- Ties together the two side plates of a robot's thigh, halfway along it, and sets their distance.
- The plates are 3 mm thick and 18 mm high, with 22 mm between their inner faces. They may be pierced.
- Two servo cases fill the thigh before and behind. Their ends are 7.3 mm apart. From each end the stub of a cut-off ear stands out 0.3 mm, the two at different heights. Nothing may touch cases or stubs.
- The thigh has to open with a screwdriver from either side, again and again, to change a servo.
- Worst load: one plate passes a servo's full 0.157 N m to the other through this piece, about an axis square to the plates.
- Six a year; dry, indoors.

Repeated opening rules out glue, and wood screws in the edge of thin board would soon strip. So the piece holds steel nuts. It is a 3 mm MDF rectangle, 18 x 22 mm, routed with a T-slot in each end: an M3 screw comes through the side plate into a nut pushed in sideways. The pocket is 5.46 mm wide and grips a full 5.5 mm nut. But standard M3 nuts may be as small as 5.32 mm, and such a one is 0.14 mm loose. So each nut is set with a drop of epoxy on its flats, its thread kept clean, and stays put when the screw is out.

The nut measures 6.35 mm over its corners, across the sheet. In the 7.3 mm gap that leaves just under 0.5 mm to each servo, and just under 0.2 mm at the stubs.

Two tabs on each end, 11 mm apart, carry the torque, so the screw only clamps. 0.157 N m / 11 mm is 14 N a tab, or 1.6 MPa over 3 x 3 mm. The tabs have lead-ins, and reliefs at their roots let the plates sit flat on the shoulders, which set the 22 mm.

CAD program (FreeCAD, mm):

```python
"""Thigh cross piece."""

import math
import FreeCAD as App
import Part
from FreeCAD import Vector

SHEET = 3
TAB = 3
LEAD_IN = 0.3
GRIP = 0.04  # interference of a full 5.5 nut in its slot
CORNER_R = 0.6  # inside corners and their reliefs, for a 1 mm router cutter
M3_HOLE = 3.2
NUT_FLATS = 5.5
NUT_SEAT, NUT_SLOT_H, SCREW_SLOT_L = 2.5, 3, 7.5
SPACER_H = 22
LOBE_R = 9
LEG_TABS = 11
RELIEF = CORNER_R / math.sqrt(2)


def line(*points):
    return Part.makePolygon([Vector(x, y, 0) for x, y in points]).Edges


def arc(*points):
    return [Part.Arc(*[Vector(x, y, 0) for x, y in points]).toShape()]


def tab(position):
    """Stands on an edge along x and points to +y, with a lead-in and reliefs at its roots."""
    x = TAB / 2
    root = 2 * RELIEF
    outline = (
        arc((x + root, 0), (x, 0), (x, root))
        + line((x, root), (x, SHEET - LEAD_IN), (x - LEAD_IN, SHEET),
               (-x + LEAD_IN, SHEET), (-x, SHEET - LEAD_IN), (-x, root))
        + arc((-x, root), (-x, 0), (-x - root, 0))
    )
    return [e.translated(Vector(position, 0, 0)) for e in outline]


def t_slot():
    """For an M3 screw and its nut, which is pushed in and set with epoxy; from an edge along x into -y."""
    width = NUT_FLATS - GRIP
    r = CORNER_R
    screw, nut = M3_HOLE / 2, width / 2
    seat, back, end = -NUT_SEAT, -NUT_SEAT - NUT_SLOT_H, -SCREW_SLOT_L
    side = (
        line((screw, 0), (screw, seat), (nut, seat))
        + arc((nut, seat), (nut + r, seat - r), (nut, seat - 2 * r))
        + line((nut, seat - 2 * r), (nut, back + r))
        + arc((nut, back + r), (nut - r + RELIEF, back + r - RELIEF), (nut - r, back))
        + line((nut - r, back), (screw, back), (screw, end + r))
        + arc((screw, end + r), (screw - r + RELIEF, end + r - RELIEF), (screw - r, end))
    )
    other_side = [e.mirror(Vector(0, 0, 0), Vector(1, 0, 0)) for e in reversed(side)]
    return side + line((screw - r, end), (r - screw, end)) + other_side


def jointed(width, height, pitch):
    """The blank with two tabs and a T-slot on each of its edges along x."""
    screw = M3_HOLE / 2
    inner = pitch / 2 - TAB / 2 - 2 * RELIEF
    outer = pitch / 2 + TAB / 2 + 2 * RELIEF
    edge = (
        line((width / 2, 0), (outer, 0))
        + tab(pitch / 2)
        + line((inner, 0), (screw, 0))
        + t_slot()
        + line((-screw, 0), (-inner, 0))
        + tab(-pitch / 2)
        + line((-outer, 0), (-width / 2, 0), (-width / 2, -height))
    )
    half = [e.translated(Vector(0, height / 2, 0)) for e in edge]
    other_half = [e.rotated(Vector(0, 0, 0), Vector(0, 0, 1), 180) for e in half]
    return Part.Face(Part.Wire(half + other_half))


width = 2 * LOBE_R
pitch = LEG_TABS

plate = jointed(width, SPACER_H, pitch).extrude(Vector(0, 0, SHEET))

result = plate
Part.show(result)
```
